A 20 m arm floats in still indoor air as a chain of gas-filled links. This is the link that repeats: 36 a year.

- Hinge to hinge 990 mm. The two hinge lines cross the link's axis at right angles and are turned 90° from each other.
- Each end joins a like link along its hinge line, 420 mm from tip to tip, with a gas passage 50 mm wide in the middle.
- Each hinge bends 60° either way without the neighbours' shoulders colliding.
- The gas is 97% helium at 1.5 kPa, 2 kPa at most, and lifts 1.01 g a litre. The link must lift itself and up to 25.5 g of tubes, muscles and tapes.
- It must stay straight under 0.9 N m of bending.
- Tapes are bonded to its outside, and threads slide over its shoulders.

Lift grows with the square of the diameter and film weight only in proportion, so there is a least size. At 300 mm the link holds 63.6 litres and lifts 64.2 g. Film of 0.025 mm weighs π x 30 x 99 x 0.0025 x 1.39 = 32 g, or some 34 g with the slopes of the shoulders, which leaves about 5 g over the 25.5 g load for trim.

Metallised PET takes the pressure: 0.002 x 150 / 0.025 = 12 MPa at 2 kPa. The tube wrinkles only at about π x 1,500 x 0.15³ / 2 = 8 N m.

It is made from film tubing, 471 mm wide when flat, which is gathered to 420 mm, pinched and heat-sealed at each end, the second pinch square to the first. Each balloon has 5 mm of the neck weld, with the middle 50 mm left open. The tubing runs on uncut through the neck into the next link, as film ends that met on the hinge line would have no lap to weld. The fold itself is the hinge. The shoulders reach 100 mm from the axis at 75 mm from the hinge, about 53° seen from it, so two neighbours have some 70° between them. The film is fully round from 230 mm.

The model, in CadQuery:

```python
"""Balloon."""

import math
import cadquery as cq

LINK = 990  # hinge to hinge
RADIUS = 150
FILM = 0.025  # metallised PET with a heat-seal layer
SEAM = 5  # each balloon's half of a neck weld
SEAL_LAYER = 0.01  # on each face of a weld
EAR = 210  # half the length of a neck
PASSAGE_W, PASSAGE_H = 50, 2  # unwelded middle of a neck
SHOULDER = 230  # the film is round from here on
SEAM_ROW = (SEAM, EAR, FILM + SEAL_LAYER, FILM + SEAL_LAYER, PASSAGE_W / 2, 1, 0)
RAMP_ROW = (40, 194, 50, 10, 32, 1.45, 4)
KNEE_ROW = (75, 178, 100, 20, 39, 1.55, 3)  # the shoulders slope so as to clear each other
CREST_ROWS = [(98, 170, 120, 19, 36, 1.7, 2), (130, 161, 135, 18, 29, 1.85, 1), (175, 153, 146, 16, 20, 1.96, 0)]
WRINKLES = 3  # in each quarter of a shoulder
STEPS = 12  # spans in a quarter of a section
STRIP_ANGLE = 6  # half the arc from which a flat grows
RAMP_ANGLE = math.degrees(math.atan2(KNEE_ROW[2], KNEE_ROW[0] - SEAM))


def polar(r, angle):
    return r * math.cos(math.radians(angle)), r * math.sin(math.radians(angle))


FLIP = cq.Location(cq.Plane(origin=(LINK, 0, 0), xDir=(-1, 0, 0), normal=(0, 1, 0)))  # root end to far end, turned 90 degrees
QUARTERS = ((1, 1), (-1, 1), (-1, -1), (1, -1))


def curve(points):
    """A spline through evenly spaced points."""
    start, end = [(b * 18 - a * 11 - c * 9 + d * 2) / 6 for a, b, c, d in (points[:4], points[:-5:-1])]
    return cq.Edge.makeSpline(points, tangents=[start, -end], parameters=[float(k) for k in range(len(points))], scale=False)


def band(x, wall):
    """The round section at x, in eight arcs."""
    cuts = [90 * q + a for q in range(5) for a in (STRIP_ANGLE, 90 - STRIP_ANGLE)][:9]
    return cq.Wire.assembleEdges(
        [
            curve([cq.Vector(x, *polar(RADIUS - wall, a + (b - a) * k / STEPS)) for k in range(STEPS + 1)])
            for a, b in zip(cuts, cuts[1:])
        ]
    )


def quarter(row, wall=0.0, lean=1.0):
    """Points from the ear's flat to the top's flat; lean thickens the wall where the shoulder slopes."""
    x, wide, high, side, top, fullness, wrinkle = row
    wide, high = wide - wall, high - wall * lean
    side, points = min(side, high), []
    for k in range(STEPS + 1):
        c, s = polar(1, 90 * k / STEPS)
        r = (c**fullness + s**fullness) ** (-1 / fullness)
        wave = math.sin(math.pi * k / STEPS) * math.sin(2 * math.pi * WRINKLES * k / STEPS)
        points.append(cq.Vector(x + wrinkle * wave, top + (wide - top) * r * c, side + (high - side) * r * s))
    return points


def section(points, gap=0.0, shift=0.0):
    """Four quarters and the flats between them; gap bows the top and bottom open, shift sets that bow back."""
    corners = [curve([cq.Vector(p.x, sy * p.y, sz * p.z) for p in points[:: sy * sz]]) for sy, sz in QUARTERS]
    edges = []
    for k, corner in enumerate(corners):
        a, b = corner.endPoint(), corners[(k + 1) % 4].startPoint()
        bow = cq.Vector(shift, 0, math.copysign(gap, a.z)) if k % 2 == 0 else cq.Vector(0, 0, 0)
        edges += [corner, cq.Edge.makeBezier([a, (a + b) / 2 + bow, b])]
    return cq.Wire.assembleEdges(edges)


def skin(sections, ruled=False):
    """The four-sided faces through the sections, without the loft's end caps."""
    return [face for face in cq.Solid.makeLoft(sections, ruled).Faces() if len(face.Edges()) == 4]


def rim(outer, inner):
    return [cq.Face.makeRuledSurface(a, b) for a, b in zip(outer.Edges(), inner.Edges())]


def barrel(x0, x1):
    return [face for wall in (0, FILM) for face in skin([band(x0, wall), band(x1, wall)], ruled=True)]


def shoulder(gap):
    """Both faces of the film from a hinge line to the round part: flat seam, ramp, crest."""
    faces, mouths = [], []
    lean = 1 / math.cos(math.radians(RAMP_ANGLE))
    for wall in (0, FILM):
        mouth = section(quarter((0, *SEAM_ROW[1:]), wall), gap)
        seam = section(quarter(SEAM_ROW, wall), gap, gap / math.tan(math.radians(RAMP_ANGLE)))
        ramp, knee = section(quarter(RAMP_ROW, wall, lean)), section(quarter(KNEE_ROW, wall, lean))
        crest = [section(quarter(row, wall, 1.1)) for row in CREST_ROWS]
        for sections in ([mouth, seam], [seam, ramp, knee], [knee, *crest, band(SHOULDER, wall)]):
            faces += skin(sections, ruled=len(sections) == 2)
        mouths.append(mouth)
    return faces + rim(*mouths)


def make_balloon():
    end = shoulder(PASSAGE_H)
    faces = [*end, *barrel(SHOULDER, LINK - SHOULDER), *[face.moved(FLIP) for face in end]]
    film = cq.Solid.makeSolid(cq.Shell.makeShell(faces))
    # heat-seal layers, melted together; drawn 1 mm short of the weld's full 5 mm
    passage = cq.Workplane("YZ").rect(PASSAGE_W + 1, PASSAGE_H).extrude(SEAM - 1)
    weld = cq.Workplane("YZ").rect(2 * EAR - FILM, 2 * SEAL_LAYER + FILM).extrude(SEAM - 1).cut(passage)
    return cq.Workplane(obj=film).union(weld).union(cq.Workplane(obj=weld.val().moved(FLIP)))


result = make_balloon()
```
